- Carries the lower layer of electrical units in a dozer's electronics bay.
- Datum: the tray's centre; x lengthwise, y across.
- Four rubber mounts below, with M10 studs at x ±280, y ±365. Posts of 25 mm diameter screw onto the same studs from above and carry a second layer, which a 16 mm² wire earths to the hull. Tray and posts are painted.
- Charger, 24 kg, fed with up to 600 V, at (0, -190): M6 screws at ±231, ±135 from its centre.
- Converter, 4.5 kg, at (-140, 150): M6 at ±131, ±75.
- Tilt sensor, 0.25 kg, at (60, 10): M6 at ±46, ±15.
- Unit flanges are 6 thick. Only 25 mm is free below the tray.
- Bay: 714 × 920.
- Shocks of 5 g. 20 a year.

With 25 mm below it, nobody can hold a nut under this tray. The units therefore screw into threads in the plate itself. At 6 mm it gives an M6 one full diameter of thread, and an M6 × 12 screw through a 6 mm flange ends level with the underside.

It is a flat plate of mild steel, 630 × 800 mm, laser-cut with 20 mm corner radii. Folded edges would stiffen it, but the load is small: 29 kg of units and 24 kg of plate at 5 g are 2.6 kN. Even if all of it pressed midway between the mounts, 730 mm apart, the plate would see about 125 MPa, against a yield of 235, and sag 9 mm of the 25 below it. The second layer's weight goes down through the posts into the mounts and does not bend the plate.

The four 11 mm holes for the studs lie near the corners, outside all the units. At the ends 42 mm stays free to the bulkheads and at the sides 60 mm to the hull, so the tray can move on its rubber and cables can pass.

The tray stands on rubber. Without an earth point, only chance contact through painted posts and unit screws would earth it if the charger's supply touched it. So it has one more M6 thread, at (282, 140), clear of the units and with bare metal round it, for a 16 mm² wire to the hull, slack enough for the tray to move. The designer of the bay's rear bulkhead is asked for an M6 earth thread, also in bare metal, for this wire alone: the second layer's earth screw is an M6 × 12, and a second 4 mm lug under it would leave only 2.5 mm of thread.

The model, in build123d:

```python
"""Lower tray."""

from functools import cache
from build123d import *

SIDES = (-1, 1)
CLEAR = {3: 3.4, 5: 5.5, 6: 6.6, 8: 9, 10: 11, 12: 13.5, 16: 17.5, 20: 22}  # ISO 273 holes
TRAY = (630, 800, 6)
TRAY_POSTS = [(x, y) for x in (-280, 280) for y in (-365, 365)]
TRAY_EARTH = (282, 140)  # M6, with bare metal round it
CHARGER = (440, 300, 140)
CONVERTER = (240, 180, 80)
INCLINOMETER = (70, 60, 30)
CHARGER_AT, CONVERTER_AT, INCLINOMETER_AT = (0, -190), (-140, 150), (60, 10)


def holes(points, d):
    with Locations(*points):
        Circle(d / 2, mode=Mode.SUBTRACT)


def shifted(points, by):
    return [(u + by[0], v + by[1]) for u, v in points]


def unit_feet(size):
    """The four screws of a boxed unit with a flange at each end."""
    return [(i * (size[0] / 2 + 11), j * (size[1] / 2 - 15)) for i in SIDES for j in SIDES]


def lower_tray_screws():
    return [p for size, at in ((CHARGER, CHARGER_AT), (CONVERTER, CONVERTER_AT), (INCLINOMETER, INCLINOMETER_AT)) for p in shifted(unit_feet(size), at)]


@cache
def make_lower_tray():
    with BuildPart() as part:
        with BuildSketch():
            RectangleRounded(*TRAY[:2], 20)
            holes(TRAY_POSTS, CLEAR[10])
            holes(lower_tray_screws() + [TRAY_EARTH], 6)
        extrude(amount=TRAY[2])
    return part.part


result = make_lower_tray()
```
